Needed: the swinging catch that locks a pair of hand shears shut. It is hinged at the end of the longer handle and worked by one thumb with under 10 N.

Datum: hinge axis; x toward the handle's end, y toward that handle's back.

- Hinge pin 3 mm, between two ears 5.2 mm apart and 7.6 mm over all. The ears are rounded to 4.7 mm about the hinge and run off toward +y.
- A leaf spring presses toward the hinge from the +y side with 25 N. Its face slopes 9 degrees and lies 4 mm from the axis.
- Other handle's tip, shut: it ends at x = 1, y = -25, and is 2.6 mm thick and 5 mm wide 1 mm before its end. A spring pushes it outward with about 3 N.
- Rest positions: folded back along its own handle, locked across the other's tip, and swung right out, with a stop beyond each end.
- Folded, it must stay above y = -14, where the other handle closes.
- 30,000 a year; wet, gritty use.

Three resting places come from three flats on the heel, each 4 mm from the hinge, at 0, 80 and 180 degrees. The locked position is at about 84 degrees, so the leaf, seeking the 80 degree flat, keeps drawing the claw onto the handle. Rounded heel corners let the leaf ride over.

The claw curves round the other handle's tip and reaches about 6 mm behind it. Its hollow lets the tip spring outward behind the claw's point, so a squeeze is needed to free it.

This thick, curved shape is forged in C45, with 5 degrees of draft on the tang, then drilled and hardened to 45 HRC for the rubbing heel. The tang is ground to 4.8 mm, leaving 0.2 mm each side between the ears, and its hole is 3.1 mm.

A shoulder on one side of the tang reaches 3.8 mm from the middle, far enough to strike an ear at both ends of the swing.

The model, in CadQuery:

```python
"""Latch."""

from math import cos, dist, radians, sin, tan
import cadquery as cq

DRAFT, GRIP_DRAFT = 5, 7
HEEL, HEEL_DETENT = 4, 80  # from the hinge to each flat of the heel; the middle flat draws the claw onto the handle
HEEL_R = (1.2, 0.8)  # its corners at the back and at the belly
TANG_T, TANG_L, BELLY_X, BELLY_R = 4.8, 14, -8, 10
LUG = ((-3.7, -3.7), (-6.3, 3.7))  # a shoulder on the tang's +z side, which meets the ear at each end of the swing
CLAW = [((-11.5, 1.8), (-11.5, -3.6), 1.9), ((-14, 2.3), (-14, -6.5), 3.3), ((-17, 0.3), (-16.7, -8.2), 3.9), ((-20.3, -3.5), (-19.8, -9.8), 4),
        ((-23, -6.8), (-23, -11.8), 4), ((-25, -8), (-26.7, -12.2), 3.8), ((-26.2, -7), (-29.2, -9.1), 3.5),
        ((-26.6, -5), (-29.1, -5), 2.9), ((-26.5, -3.2), (-28.3, -2.9), 2), ((-26.4, -2.2), (-27.3, -2), 1)]  # inner side, back, half width
BRACKET_T = 1.2
BRACKET_GAP = 5.2
PIN_D = 3
RIVET_PLAY = 0.1
BRACKET_W = BRACKET_GAP + 2 * BRACKET_T


def d_section(inner, back, half_width, depth):
    """A D that stands across the plane z = 0: a drafted inner side, two rims and a round back."""
    across = back - inner
    lean, crest, end = half_width * tan(radians(GRIP_DRAFT)), across.Length - depth, across.Length
    rim = min(0.8, 0.7 * (crest - lean))
    wall = 1 - rim / half_width
    return (
        cq.Workplane(cq.Plane(inner, across, across.cross(cq.Vector(0, 0, 1))))
        .lineTo(lean * wall, half_width * wall)
        .bezier([(lean, half_width), (lean + rim, half_width)], includeCurrent=True)
        .lineTo(crest, half_width)
        .bezier([(crest + 0.55 * depth, half_width), (end, 0.55 * half_width), (end, 0)], includeCurrent=True)
        .bezier([(end, -0.55 * half_width), (crest + 0.55 * depth, -half_width), (crest, -half_width)], includeCurrent=True)
        .lineTo(lean + rim, -half_width)
        .bezier([(lean, -half_width), (lean * wall, -half_width * wall)], includeCurrent=True)
        .close()
        .val()
    )


def d_loft(rows):
    """A smooth body through rows of D sections, with one more set between each two."""
    rows = [(cq.Vector(inner), cq.Vector(back), *sizes) for inner, back, *sizes in rows]
    before, after = ([a * 2 - b for a, b in zip(*pair)] for pair in (rows[:2], rows[:-3:-1]))
    padded, fine = [before, *rows, after], [rows[0]]
    for four in zip(padded, padded[1:], padded[2:], padded[3:]):
        fine += [[((b + c) * 9 - a - d) * (1 / 16) for a, b, c, d in zip(*four)], four[2]]
    return cq.Solid.makeLoft([d_section(*row) for row in fine])


def latch_body(tang_t):
    """Folded: the heel's first flat lies on the leaf at y = HEEL, and the claw points at the handle.

    Here x runs along the leaf's face. On the handle the folded latch is turned 9 degrees about the hinge, from +y toward +x.
    """
    facing = radians(90 - HEEL_DETENT)
    belly, back = (((HEEL - y * sin(facing)) / cos(facing), y) for y in (HEEL, -HEEL))
    corners = [(-TANG_L, -HEEL), back, belly, (BELLY_X, HEEL), (-TANG_L, HEEL / 2)]
    profile = cq.Sketch().polygon([*corners, corners[0]])
    for (x, y), radius in zip(corners, (1, *HEEL_R, BELLY_R, 1)):
        profile.reset().vertices(cq.selectors.NearestToPointSelector((x, y, 0))).fillet(radius)
    profile.reset()
    tang = cq.Workplane("XY").placeSketch(profile).extrude(tang_t / 2, taper=DRAFT).mirror("XY", union=True)

    plan = (
        cq.Sketch()
        .polygon([(-TANG_L, LUG[0][1]), *LUG, (BELLY_X, LUG[1][1]), (-TANG_L, HEEL / 4), (-TANG_L, LUG[0][1])])
        .vertices()
        .fillet(0.8)
        .reset()
    )
    shoulder = cq.Workplane("XY").placeSketch(plan).extrude(BRACKET_W / 2, taper=DRAFT)

    claw = d_loft([(inner, back, half_width, 0.55 * dist(inner, back)) for inner, back, half_width in CLAW])
    return tang.union(shoulder).union(cq.Workplane(obj=claw))


pin_hole = cq.Workplane("XY").circle((PIN_D + RIVET_PLAY) / 2).extrude(TANG_T, both=True)

result = latch_body(TANG_T).cut(pin_hole)
```
